Four of these carry a pallet car along light rails at 1 m/s, 240 a year. The rail's head is 38 mm wide with edges rounded to 6 mm, and the car may wander 5 mm to either side of it. Each wheel sits on a 35 mm axle seat with a 10 x 8 x 40 mm parallel key, between housing walls 80 mm apart and under a beam 165 mm above the rail's top. It carries 4.5 kN while rolling and up to 9 kN at standstill, when a pallet crosses the end of the deck. The drive can put its whole rated torque, 115 N m, through one wheel. The hall is dry and dusty.

The larger the wheel, the lower its contact pressure, so I take a diameter of 160, which leaves 5 mm under the beam. The rail's flat top is 38 - 12 = 26 wide. At 4.5 kN the line pressure is about 280 MPa, which plain C45 bears without hardening.

The tread is 46 wide with 2 mm chamfers. Its 42 flat covers the rail's flat with 8 mm to spare on each side, more than the car wanders.

Tread and bore are turned in one chucking, so they run true to each other. The bore is made for a press fit on the axle. The broached keyway rises 3.3 into the hub. The key lies 5 deep in the axle, so 3 of its 8 mm bear on the hub: 115 N m is 6.6 kN at the shaft's surface, over 30 x 3 mm, or 73 MPa.

Six 24 mm holes on a 104 circle take out about 1 kg and leave 16 mm of rim.

The model, in build123d:

```python
"""Wheel."""

from build123d import *

WHEEL_D = 160
WHEEL_W = 46
SEAT_D = 35
WHEEL_HOLES, WHEEL_HOLE_D, WHEEL_HOLE_R = 6, 24, 52
KEYS = {"wheel": (10, 8, 40), "coupling": (12, 8, 40), "gearbox": (12, 8, 80), "sprocket": (10, 8, 28), "stage": (10, 8, 40)}  # DIN 6885 A
KEY_RISE = 3.3
LEAD_IN = 0.5


def half_section(points):
    """What a turned piece is revolved from: (diameter, z)."""
    with BuildSketch(Plane.XZ, mode=Mode.PRIVATE) as section:
        Polygon(*[(d / 2, z) for d, z in points], align=None)
    return section.sketch


def chamfered(d, half, edge):
    """A round face from +half to -half with both its edges broken; edge is negative in a bore."""
    return [(d - 2 * edge, half), (d, half - abs(edge)), (d, abs(edge) - half), (d - 2 * edge, -half)]


def keyed_bore(bore, key):
    with BuildSketch(mode=Mode.PRIVATE) as hole:
        Circle(bore / 2)
        Rectangle(bore / 2 + KEY_RISE, key, align=(Align.MIN, Align.CENTER))
    return hole.sketch


TREAD, WHEEL_BORE = chamfered(WHEEL_D, WHEEL_W / 2, 2), chamfered(SEAT_D, WHEEL_W / 2, -LEAD_IN)

with BuildPart() as wheel:
    revolve(half_section(TREAD + WHEEL_BORE[::-1]), Axis.Z)
    extrude(keyed_bore(SEAT_D, KEYS["wheel"][0]), amount=WHEEL_W, both=True, mode=Mode.SUBTRACT)
    with PolarLocations(WHEEL_HOLE_R, WHEEL_HOLES, 180 / WHEEL_HOLES):
        Hole(WHEEL_HOLE_D / 2)

result = wheel.part
```
